The load plate of a 180° pneumatic swing unit; 3,000 a year, low inertia wanted. Heights from its seat on the steel lever that drives it:

- Lever: 20 mm end face; four M4 threads and two 4 mm dowels, 4 mm proud, on a 14 mm circle. End-of-stroke torque 19 N m, without play.
- Bearing inner ring round the lever: 23.8 mm outside, face at −0.05, to be kept in. A wiper rubs on a 23 mm hub.
- Fixed housing rim: 44 mm across, at +1.95. Four M2.5 button heads, 4.7 mm across, reach +3.3 on a 36 mm circle and are driven after the table is on.
- Load, at +12.45: four M4 on a 36 mm circle, 26 mm H9 bore 3 deep, 43.5 mm h9 rim, 3 mm pin on the 36 mm circle, 22.5° from a thread. 50 N radial, 0.9 N m tilt.
- Each end of swing readable to 2° against an index on the housing rim.

Inertia spends the stop's energy, so the plate is 6061-T6, turned so that registers and hub share an axis.

The torque goes through two dowels pressed into 3.99 mm holes. Each carries 19,000/14 = 1,360 N over about 3.3 mm, a little over 100 MPa, so slack screws would not bring play.

The 44 mm plate runs 0.5 mm above the housing. A groove 6 mm wide and 1.4 mm deep clears the button heads, and four 5.5 mm holes between the load threads let them be driven. The load threads are blind, 6.5 mm deep, so a long screw cannot reach the fixed heads.

The M4 heads sit in a 24 mm well, 0.2 mm below the floor of the 26 mm bore, clear of the load's spigot.

Two scales with 2° ticks, each with its zero at one end of the swing, are engraved on the rim. The part is anodised with its fits masked.

The part in build123d (millimetres):

```python
"""Table, load face up. Z = 0 is the plate's underside, 2.45 above its seat on the lever.

neck_end, neck_seat_z, ring_z, hub_z and table_z count from a face of the housing 35.05 below that seat.
"""

import math
from collections import namedtuple
from build123d import *

drill_point = 140
HoleSize = namedtuple("HoleSize", "d depth drill drilled mouth pitch point", defaults=[0, drill_point])
edge_break = 0.3
fine_edge = ("C", 0.2)
edge = ("C", edge_break)
lead_in = ("C", 0.5)
swing = 180
block_len = 28.5
neck_len = 8.5
neck_end = block_len + neck_len
slip = 0.02  # clearance of a pilot or a pin, on its diameter
tight = 0.01  # interference of a pressed bearing ring or pin
table_bearing = (20, 23.8, 29.5, 32, 7)  # 6804: takes up to 1000 N with the side load, static rating 2320 N; it locates the rotor
lever_journal_d, _, cavity_d, neck_seat_d, neck_seat_len = table_bearing
neck_seat_z = 28
abutment_d = 23
ring_z = neck_seat_z + neck_seat_len
hub_z = ring_z + 0.05  # the table seats on the lever; its hub only shuts the inner ring in
table_d, table_t, table_gap = 44, 10, 0.5
rim_d, rim_len = 43.5 - 0.03, 3.5  # register for the load, in the middle of h9
register_d, register_depth = 26 + 0.03, 3  # register for the load, in the middle of H9
well_d, well_depth = 24, 7.2
load_circle, table_screw_circle = 36, 14
slot_w, slot_len, slot_depth, slot_angle = 3 + slip, 4.5, 3, 202.5  # H9, for an ISO 2338 pin of 3
head_groove_w, head_groove_depth = 6, 1.4  # in the underside, over the button screws
table_pin_d = 4
tick_step, tick_span, tick_short, tick_long, tick_depth = 2, 60, 1.8, 2.8, 0.12
mark_angle, mark_z, mark_size = 45, 2.3, 1
zero_mark_z = 3.6
table_z = neck_end + table_gap
load_thread = HoleSize(4, 6.5, 3.3, 7.7, 4.3, 0.7, 180)  # M4 for the load: blind, so that no screw reaches the fixed pieces
access_hole = HoleSize(5.5, table_t + 0.3, 5.5, table_t + 0.3, 5.8)
table_clearance = HoleSize(4.5, 5.8, 4.5, 5.8, 4.5)
table_pin_socket = HoleSize(table_pin_d - tight, 3.9, 3.8, 4.4, 4.6, point=180)  # press fit


def polar(r, angle):
    return (r * math.cos(math.radians(angle)), r * math.sin(math.radians(angle)))


def bolt_circle(d, count, start=0):
    return [polar(d / 2, start + k * 360 / count) for k in range(count)]


def pair(pitch):
    return (-pitch / 2, pitch / 2)


access_angle = 45
table_screws = bolt_circle(table_screw_circle, 4)
table_pins = bolt_circle(table_screw_circle, 2, 45)
load_screws = bolt_circle(load_circle, 4)
access_holes = bolt_circle(load_circle, 4, access_angle)
ticks = [(zero + a, tick_short if a % 10 else tick_long) for zero in pair(swing) for a in range(-tick_span, tick_span + 1, tick_step)]
marks = [zero + a for zero in pair(swing) for a in (-mark_angle, mark_angle)]
table_seat_z = hub_z - table_z
table_hub = [(abutment_d / 2, table_seat_z, lead_in), (abutment_d / 2, 0), (table_d / 2, 0, fine_edge)]
table_rim = [(rim_d / 2, table_t, edge), (rim_d / 2, table_t - rim_len), (table_d / 2, table_t - rim_len)]
table_well = [(register_d / 2, table_t, edge), (register_d / 2, table_t - register_depth),
              (well_d / 2, table_t - register_depth), (well_d / 2, table_t - well_depth)]


def half_section(outline):
    """The sketch of a turned outline, in the XZ plane."""
    with BuildSketch(Plane.XZ) as section:
        with BuildLine():
            Polyline(*[corner[:2] for corner in outline], close=True)
        make_face()
        for r, z, (kind, size) in [corner for corner in outline if len(corner) == 3]:
            corner = section.vertices().sort_by_distance((r, z, 0))[0]
            if kind == "C":
                chamfer(corner, size)
            else:
                fillet(corner, size)
    return section.sketch


def cutter(size):
    """The room that a hole takes, from its mouth at the origin toward -Z."""
    point = size.drill / 2 / math.tan(math.radians(size.point / 2))
    outline = [(0, 0), (size.mouth / 2, 0), (size.d / 2, (size.d - size.mouth) / 2), (size.d / 2, -size.depth),
               (size.drill / 2, -size.depth), (size.drill / 2, -size.drilled), (0, -size.drilled - point)]
    with BuildPart() as hole:
        revolve(half_section(list(dict.fromkeys(outline))), Axis.Z)
    return hole.part


def facing(angle, distance):
    """A plane beside the axis that looks outward: its x runs across the axis and its y along it."""
    return Plane((*polar(distance, angle), 0), x_dir=(*polar(1, angle + 90), 0), z_dir=(*polar(1, angle), 0))


def vee(radius):
    """The section of an engraved line on a rim, at +X."""
    return [(radius - tick_depth, 0), (radius + tick_depth, -2 * tick_depth), (radius + tick_depth, 2 * tick_depth)]


def ring_mark():
    """An engraved circle, in a face at z = 0."""
    with BuildPart() as ring:
        revolve(half_section([(mark_size / 2 + across, up) for up, across in vee(0)]), Axis.Z)
    return ring.part


with BuildPart() as table:
    revolve(half_section([(0, table_seat_z), *table_hub, *table_rim[::-1], *table_well, (0, table_t - well_depth)]), Axis.Z)
    # Load face
    with Locations((0, 0, table_t)):
        with Locations(*load_screws):
            add(cutter(load_thread), mode=Mode.SUBTRACT)
        with Locations(*access_holes):
            add(cutter(access_hole), mode=Mode.SUBTRACT)
    with BuildSketch(Plane.XY.offset(table_t)):
        with PolarLocations(load_circle / 2, 1, slot_angle):
            SlotOverall(slot_len, slot_w)
    extrude(amount=-slot_depth, mode=Mode.SUBTRACT)
    # Floor of the well
    with Locations((0, 0, table_t - well_depth)):
        with Locations(*table_screws):
            add(cutter(table_clearance), mode=Mode.SUBTRACT)
    # Underside
    with Locations(*[(x, y, table_seat_z) for x, y in table_pins]):
        add(cutter(table_pin_socket), rotation=(180, 0, 0), mode=Mode.SUBTRACT)
    with BuildSketch():
        Circle((load_circle + head_groove_w) / 2)
        Circle((load_circle - head_groove_w) / 2, mode=Mode.SUBTRACT)
    extrude(amount=head_groove_depth, mode=Mode.SUBTRACT)
    # Two scales, each with a ring at its middle tick and a triangle 45 degrees to either side; the two toward -X, which faces the index at mid-swing, mark the ends of a 90 degree swing
    for length in (tick_short, tick_long):
        with BuildSketch():
            with Locations(*[Rot(0, 0, angle) for angle, tick in ticks if tick == length]):
                Polygon(*vee(table_d / 2), align=None)
        extrude(amount=length, mode=Mode.SUBTRACT)
    with BuildSketch(*[facing(angle, table_d / 2 - tick_depth) for angle in marks]):
        Polygon((0, mark_z), (mark_size / 2, mark_z + mark_size), (-mark_size / 2, mark_z + mark_size), align=None)
    extrude(amount=1, mode=Mode.SUBTRACT)
    with Locations(*[facing(zero, table_d / 2) for zero in pair(swing)]):
        with Locations((0, zero_mark_z)):
            add(ring_mark(), mode=Mode.SUBTRACT)

result = table.part
```
